On a driverless forklift, a hydraulic cylinder lying in a window of a 25.4 mm plate of 450 HB wear steel slides the forks sideways, and this part anchors its base to that plate. The base eye is 25 mm wide, centred in the plate's thickness, on a 25 mm pin square to the plate; from the pin's axis, the window's end is 28 mm away, its upper edge 41 above and its lower edge 35 below. The cylinder's 60 mm barrel begins 29 mm from the same axis. The cylinder pushes with 35 kN and pulls with 26.5, the forks' slide passes 19 mm in front of the plate, where the pin's end and circlip take 5, and behind the plate 32 mm are free for this part and the pin's 5 mm head near the pin; 200 are needed a year.

A second cheek of 9.5 mm would just fit in front, but it would be one more part to weld and to bore in line. The anchor therefore holds the pin from behind only, and the pin overhangs into the cylinder's eye. At the lug's face it bends with 35 kN x 12.7 mm = 445 N m, which is 290 MPa in a 25 mm pin; quenched and tempered 42CrMo4 yields at about 750. A long grip matters more than anything else. The lug is 25.4 mm thick, which together with the pin's 5 mm head uses practically all the room behind.

It is a flat block of S355, 84 x 105 mm, laser-cut and laid over the end of the window. It overlaps the plate by 28 mm beyond the window's end, 9 mm above and 20 mm below. It can therefore be welded on three sides, and these welds also hold the moment of the overhung pin. The wear steel is preheated as its maker directs and welded with soft, low-hydrogen wire, or it can crack beside the weld.

The corners are rounded to 8 mm, so the weld can run round them without a stop. The 25 mm hole is laser-cut at 22 mm, and bored and reamed to size after welding, because the pin's neck is driven into it and must stand square to the plate.

The part in build123d (millimetres):

```python
"""Shift lug."""

from build123d import *

CUT = Mode.SUBTRACT
P25 = 25.4


def outline(*corners):
    """A face through corners (u, v), or (u, v, radius) where one is rounded."""
    face = Face(Wire.make_polygon([c[:2] for c in corners]))
    for c in corners:
        if len(c) > 2:
            face = face.fillet_2d(c[2], [face.vertices().sort_by_distance((*c[:2], 0))[0]])
    return face if face.normal_at().Z > 0 else -face


with BuildPart() as plate:
    with BuildSketch(Plane.XZ):
        add(outline((-56, -55, 8), (28, -55, 8), (28, 50, 8), (-56, 50, 8)))
        Circle(12.5, mode=CUT)
    extrude(amount=P25)

result = plate.part
```
